- Sets how much air a gas burner draws, and keeps that setting for years.
- Fits on the burner's mixing tube: 19 mm outside diameter, 1 mm wall.
- The tube has a 14 mm hole drilled straight across through both walls, centred 14 mm from its end face. A cap of the tube's own diameter closes the last 1.2 mm.
- A gas jet stands inside the tube, so nothing may reach in past the wall.
- The burner is pushed through a 30 mm hole in the firebox wall with this part in place.
- It is set by hand with a small key while the burner is out on a bench.
- No load but its own weight; heat from the firebox, grease and damp air.
- Three burners in each grill: 6,000 a year.

A sleeve that turns on the tube needs no room beyond its own wall. It is sawn from 25.4 × 3 mm stainless 304 tube, whose 19.4 mm bore leaves 0.2 mm all round to turn. That bore is nominal: a wall 10% over size, which is a usual tolerance for such tube, brings it down to 18.8 mm, and a weld bead narrows it further, so a sleeve that is only sawn may not go on. The bore must be reamed to 19.4 mm after drilling, which also clears the burrs. At 25.4 mm outside it passes the 30 mm hole with 2.3 mm to spare on each side.

A 14 mm hole straight across it matches the tube's. In line, the two openings give 308 mm². Turning the sleeve narrows them. It can be locked up to about 30° either way; beyond that its set screw would stand over the tube's hole. Its 24 mm length covers the holes with 5 mm at each end.

The 3 mm wall is there for the lock: an M3 thread at right angles to the air holes, with six turns of 0.5 mm pitch. A 3 mm set screw presses on the tube without standing out of the sleeve. Holes and thread are made in one drilling jig.

CAD program (FreeCAD, mm):

```python
"""Air shutter."""

import FreeCAD as App
import Part
from FreeCAD import Vector

AIR_D = 14
SHUTTER = (25.4, 3, 24)

d, wall, length = SHUTTER
air_hole = Part.makeCylinder(AIR_D / 2, 2 * d, Vector(-d, 0, 0), Vector(1, 0, 0))
screw_hole = Part.makeCylinder(3 / 2, d, Vector(0, 0, 0), Vector(0, -1, 0))

base = Vector(0, 0, -length / 2)
outer = Part.makeCylinder(d / 2, length, base)
inner = Part.makeCylinder(d / 2 - wall, length, base)

result = outer.cut(inner).cut(air_hole).cut(screw_hole)
Part.show(result)
```
